We need the visible front of a small vacuum gauge. It lies on a metal plate and hides two screw heads at x ±17.8, y −5.7 (from the gauge's axis, y up, x to the left as you look at the front). It drops into a recess 42.5 by 25.5 with bowed sides, centred at y −1.25, with 1.0 mm from plate to rim, and should end flush.

These come through or work through it:
- a D-shaped plug shell, 17.9 by 9.3, wide side down, at (0, −3.8)
- two threaded posts with 2.84 studs and 4.75 hexagons, at (±12.5, −3.8), each pressing on the front with 350 N
- a 2.8 light pipe at (17.2, −0.8)
- a 3.5 jack nose at (−15.3, 5.65)
- a recessed button at (16.3, 4.8), pressed with a 1.1 mm pin but never by a finger

Indoor use, 10,000 a year.

A plain 1.0 mm plate with this many openings suits a mould: every hole comes free with the shot. Black PC-ABS stands the clamping and needs no paint.

The edge keeps 0.15 mm clear of the recess and has 0.6° draft. The D opening leaves 0.3 mm round the shell, so the panel never carries the plug.

No screws or clips are needed, since the posts already press on it. Their holes are 3.14 mm, which leaves about 11.8 mm² under each hexagon: 350 / 11.8 = 30 MPa. That is below yield, though creep should be tested.

The pin hole is 1.5 mm, too small for a finger. A cone opens it to 2.2 mm at the face and guides the pin in. The light pipe gets a 3.0 hole and the jack a 4.2 one.

The part in CadQuery (millimetres):

```python
"""Face panel. The origin is on the gauge's axis, in the visible face; z runs inward, to the metal plate."""

import math
import cadquery as cq

WIDTH, HEIGHT = 45, 25.5
BOW_R, SIDE_R, CORNER_R = 104, 56, 0.5
SWELL = 2.5  # the outline reaches this much further down than up
CAP_L = 19.5
RIM = 1
DRAFT = 0.6
CAP_REACH = CAP_L + 3  # the housing tapers over this length, from its full outline to the face
CAP_TAPER = CAP_REACH * math.tan(math.radians(DRAFT))
PANEL_T, PANEL_PLAY = 1, 0.15
ADJ, ADJ_D, ADJ_MOUTH = (16.3, 4.8), 1.5, 2.2
LAMP, LAMP_D = (17.2, -0.8), 3
JACK, JACK_HOLE = (-15.3, 5.65), 4.2
PLUG_UP, POST_PITCH = -3.8, 25
SHELL_W = 16.9
SHELL_H = 8.3
SHELL_R = 2.6
SHELL_T = 0.5
SHELL_LEAN = 10
POST_THREAD = 2.84
POSTS = [(POST_PITCH / 2, PLUG_UP), (-POST_PITCH / 2, PLUG_UP)]


def corner(reach, inset):
    """The rounding between the right side and a bow at +y: its start, middle and end."""
    a, b = SIDE_R - WIDTH / 2, BOW_R - reach
    side, bow = SIDE_R - inset - CORNER_R, BOW_R - inset - CORNER_R
    d = math.hypot(a, b)
    along = (side**2 - bow**2 + d**2) / (2 * d)
    across = math.sqrt(side**2 - along**2)
    x = -a + (along * a + across * b) / d
    y = (across * a - along * b) / d
    start = math.atan2(y, x + a)
    end = math.atan2(y + b, x)
    return [
        (x + CORNER_R * math.cos(t), y + CORNER_R * math.sin(t))
        for t in (start, (start + end) / 2, end)
    ]


def section(z, inset=0, swell=0):
    """The housing's outline at height z, drawn in by inset."""
    top, bottom = HEIGHT / 2, HEIGHT / 2 + swell
    t0, t1, t2 = corner(top, inset)
    b0, b1, b2 = [(x, -y) for x, y in corner(bottom, inset)]

    def left(p):
        return (-p[0], p[1])

    return (
        cq.Workplane("XY", origin=(0, 0, z))
        .moveTo(*b0)
        .threePointArc((WIDTH / 2 - inset, 0), t0)
        .threePointArc(t1, t2)
        .threePointArc((0, top - inset), left(t2))
        .threePointArc(left(t1), left(t0))
        .threePointArc((inset - WIDTH / 2, 0), left(b0))
        .threePointArc(left(b1), left(b2))
        .threePointArc((0, inset - bottom), b2)
        .threePointArc(b1, b0)
        .close()
        .val()
    )


def drafted(inset, start, end, lean, swell=0):
    """The outline from z = start to end; lean 1 draws it in by the draft on the way, -1 lets it out."""
    step = lean * (end - start) * math.tan(math.radians(DRAFT))
    wires = [section(start, inset, swell), section(end, inset + step, swell)]
    return cq.Workplane(obj=cq.Solid.makeLoft(wires, True))


def shell_cutter(grow):
    """The D of the plug's shell, wide side down, through the panel."""
    lean = math.radians(SHELL_LEAN)
    low = SHELL_W / 2 + SHELL_R * (1 / math.tan(math.pi / 4 - lean / 2) - 1)
    high = low - SHELL_H * math.tan(lean)
    h = SHELL_H / 2
    return (
        cq.Workplane("XY", origin=(0, PLUG_UP, 0))
        .polyline([(-low, -h), (low, -h), (high, h), (-high, h)])
        .close()
        .offset2D(grow, "intersection")
        .extrude(PANEL_T)
        .edges("|Z")
        .fillet(SHELL_R + grow)
    )


panel = drafted(CAP_TAPER + RIM + PANEL_PLAY, 0, PANEL_T, 1, SWELL)
panel = panel.cut(shell_cutter(SHELL_T + 2 * PANEL_PLAY))
panel = panel.cut(
    cq.Workplane("XY").pushPoints(POSTS).circle(POST_THREAD / 2 + PANEL_PLAY).extrude(PANEL_T)
)
for place, d in ((ADJ, ADJ_D), (LAMP, LAMP_D), (JACK, JACK_HOLE)):
    panel = panel.cut(cq.Workplane("XY").moveTo(*place).circle(d / 2).extrude(PANEL_T))
panel = panel.cut(
    cq.Workplane(
        obj=cq.Solid.makeCone(
            ADJ_MOUTH / 2, ADJ_D / 2, (ADJ_MOUTH - ADJ_D) / 2, pnt=cq.Vector(*ADJ, 0)
        )
    )
)

result = panel
```
